Under a sweeper's gearmotor this part carries a rotating side brush and passes on 6.5 N·m, 14 N·m at peak. The motor shaft is 20 mm in diameter with a 6 mm key 20 mm long; it ends 24 mm below a shoulder and has an M8 thread in its end for a 30 mm washer. Heads of fixed screws, 39.6 mm from the axis, reach down to 3.7 mm above the shoulder. The brush is a plastic block 12 mm thick where it seats, with a 40.4 mm bore and three holes for M6 screws on a 66 mm circle, fitted from below. It runs in water and grit. Two per machine make 400 a year.

Everything here is round except the key, so the hub is turned from S235, then keyed, drilled and zinc plated.

It is 25 mm long, 1 mm more than the shaft below its shoulder. The end washer therefore clamps the hub against the shoulder and not the shaft's own end. At 14 N·m the key carries 1400 N, which is 28 MPa over the 2.5 mm by which it stands in the 2.8 mm deep keyway.

The flange is 82 mm across, which leaves 5 mm outside each thread on the 66 mm circle. It is 8 mm thick, giving M6 eight turns. Its top lies level with the shoulder, so the fixed screw heads pass 3.7 mm above it.

The 40 mm boss below centres the brush in its 40.4 mm bore, so the three screws only clamp and drive. Its 1 mm chamfer helps the fitter find the bore from below.

The part in FreeCAD (millimetres):

```python
"""Brush hub. z points up along the shaft, whose shoulder lies at z = -10."""

import math
import FreeCAD as App
import Part
from FreeCAD import Vector


def polar(r, degrees):
    return r * math.cos(math.radians(degrees)), r * math.sin(math.radians(degrees))


def circle_of(diameter, count, first=0):
    return [polar(diameter / 2, first + 360 * k / count) for k in range(count)]


def drill(places, diameter, depth):
    """Holes that reach depth to either side of each place."""
    return [Part.makeCylinder(diameter / 2, 2 * depth, Vector(x, y, -depth)) for x, y in places]


def half_section(*corners):
    """A section to revolve about z, from (diameter, z) or (diameter, z, chamfer) corners."""
    points = [Vector(d / 2, 0, z) for d, z, *_ in corners]
    outline = []
    for i, (d, z, *length) in enumerate(corners):
        point = points[i]
        if length:
            for neighbour in (points[i - 1], points[(i + 1) % len(points)]):
                outline.append(point + (neighbour - point).normalize() * length[0])
        else:
            outline.append(point)
    return Part.Face(Part.makePolygon(outline + outline[:1]))


def keyway(bore, width, depth, z):
    return Part.makeBox(bore / 2 + depth, width, 200, Vector(0, -width / 2, z - 100))


BRUSH_BOLTS = 66
BRUSH_TOP = -18

section = half_section((20, -10, 0.5), (20, -35, 0.5), (40, -35, 1), (40, BRUSH_TOP), (82, BRUSH_TOP, 0.5), (82, -10, 0.5))
hub = section.revolve(Vector(0, 0, 0), Vector(0, 0, 1), 360)
hub = hub.cut(keyway(20, 6, 2.8, 0))
hub = hub.cut(drill(circle_of(BRUSH_BOLTS, 3, 60), 6, 40))

result = hub
Part.show(result)
```
